The fixed heart of a small outrunner motor: it holds the bearings and the stator, and bolts to a 3 mm thick arm. Heights are from the arm's top face.

- Four M2 × 5 screws come up through the arm, on a 9 mm circle.
- Two bearings, 1.5 × 4 × 2 mm, lie with outer faces at 0 and 8.8. The lower one takes 1.5 N of upward thrust.
- The stator has a 5 mm bore, stands at 3.7 and is 3.85 tall. It is bonded on, and reacts 20 mN m.
- Winding links hang down to 2.65, between radii 3.6 and 4.5.
- The bell turns above 3.4, out to radius 7.
- Three leads leave sideways, midway between two screws, in a bundle 4.1 mm wide.
- Outdoor use, with knocks on landing. 40,000 a year.

Everything here is round about one axis except the feet, so I turn the piece and then mill between them. The thread has only 2 mm of screw to hold, so I use 7075-T6.

Both bearing seats are 3.99 mm for a light press. The bore between them narrows to 3.4 mm; that step stops the lower bearing and takes the thrust.

The tube is 4.96 mm outside, which leaves 0.04 mm for glue in the stator's bore. The peak torque shears that joint at only 0.13 MPa. A 5.8 mm shoulder at 3.7 sets the stator's height.

Four feet, 3.4 mm wide and 2.4 mm high, pass under the winding links and leave 1 mm below the bell. The leads leave between two of them. The 1.5 mm fillets where the feet meet are needed: without them the milling would cut into the round shoulder.

The part in FreeCAD (millimetres):

```python
"""Motor base."""

import math
import FreeCAD as App
import Part
from FreeCAD import Vector

M2 = 2
MOTOR_PCD = 9
BELL_D = 14
FOOT_H, FOOT_R, FOOT_FILLET = 2.4, 1.7, 1.5
TUBE_D, TUBE_TOP, TUBE_STEP, SHOULDER_D = 5, 8.8, 3.4, 5.8
BEARING_D = 4
BEARING_W = 2
STATOR_Z = 3.7
GLUE_GAP = 0.04
LEAD_IN = 0.15
BEARING_SEAT = BEARING_D - 0.01  # a light press


def turned(x, y, angle):
    c, s = math.cos(math.radians(angle)), math.sin(math.radians(angle))
    return Vector(x * c - y * s, x * s + y * c, 0)


MOTOR_SCREWS = [turned(MOTOR_PCD / 2, 0, a) for a in range(45, 360, 90)]

seat, tube, c = BEARING_SEAT / 2, (TUBE_D - GLUE_GAP) / 2, LEAD_IN
section = [(seat + c, 0), (BELL_D / 2, 0), (BELL_D / 2, FOOT_H), (SHOULDER_D / 2, FOOT_H), (SHOULDER_D / 2, STATOR_Z), (tube, STATOR_Z),
           (tube, TUBE_TOP - c), (tube - c, TUBE_TOP), (seat + c, TUBE_TOP), (seat, TUBE_TOP - c), (seat, TUBE_TOP - BEARING_W),
           (TUBE_STEP / 2, TUBE_TOP - BEARING_W), (TUBE_STEP / 2, BEARING_W), (seat, BEARING_W), (seat, c)]
profile = Part.makePolygon([Vector(x, 0, z) for x, z in section + section[:1]])
base = Part.Face(profile).revolve(Vector(0, 0, 0), Vector(0, 0, 1), 360)

# four round-ended feet, with a fillet between each and the next
reach = MOTOR_PCD / 2
root = FOOT_R + FOOT_FILLET
mid = root - FOOT_FILLET / math.sqrt(2)
edges = []
for angle in range(45, 360, 90):
    start, right = turned(root, -FOOT_R, angle), turned(reach, -FOOT_R, angle)
    tip = turned(reach + FOOT_R, 0, angle)
    left, end = turned(reach, FOOT_R, angle), turned(root, FOOT_R, angle)
    edges += [
        Part.LineSegment(start, right).toShape(),
        Part.Arc(right, tip, left).toShape(),
        Part.LineSegment(left, end).toShape(),
        Part.Arc(end, turned(mid, mid, angle), turned(FOOT_R, root, angle)).toShape(),
    ]
feet = Part.Face(Part.Wire(edges)).extrude(Vector(0, 0, TUBE_TOP))
base = base.common(feet)

for p in MOTOR_SCREWS:
    base = base.cut(Part.makeCylinder(M2 / 2, TUBE_TOP + 2, p - Vector(0, 0, 1)))

result = base
Part.show(result)
```
